In a wafer robot's column, a plate carries the lift's motor and ball screw above the foot. Three identical supports hold it up, each round one M6 screw.

- The foot's top face and the plate's underside are parallel and 24 mm apart.
- The M6 screw passes through the support into the foot and clamps it with up to 6 kN.
- The ball screw's thrust adds up to 0.9 kN on the most heavily loaded support, in either direction.
- An opening in the foot begins 6.8 mm from the screw's axis. The support must stand wholly on the face.
- All three must hold the plate parallel to the foot, since it squares up the ball screw.
- Clean, dry air; no bare metal that corrodes.
- 450 a year.

This is a short column in compression, so a plain sleeve does the job. I turn it from 6061-T6 bar and part it off at 24 mm, all to one stop so that three match, then anodise it.

The bore is 6.6 mm, normal clearance for M6. The outside is 12 mm: its 6 mm radius stays 0.8 mm inside the edge of the opening, and a 14 mm sleeve would hang over it.

Both ends have 0.3 mm chamfers, so no burr lifts the plate. They leave a ring from 7.2 to 11.4 mm, or 61 mm². Clamp and thrust together are at most 6.9 kN, which gives 113 MPa. That is less than half the alloy's yield strength, so steel would add only weight.

The part in CadQuery (millimetres):

```python
"""Drive spacer, about its screw's axis. Heights count from the base under the foot: the foot's top face is at 14, the plate's underside at 38."""

import cadquery as cq

CLEARANCE = {2.5: 2.9, 3: 3.4, 4: 4.5, 5: 5.5, 6: 6.6, 8: 9, 10: 11}

FLOOR = 14
DRIVE_PLATE_Z = (38, 50)

spacer = (
    cq.Workplane("XY", origin=(0, 0, FLOOR))
    .circle(12 / 2)
    .circle(CLEARANCE[6] / 2)
    .extrude(DRIVE_PLATE_Z[0] - FLOOR)
    .edges("%CIRCLE")
    .chamfer(0.3)
)

result = spacer
```
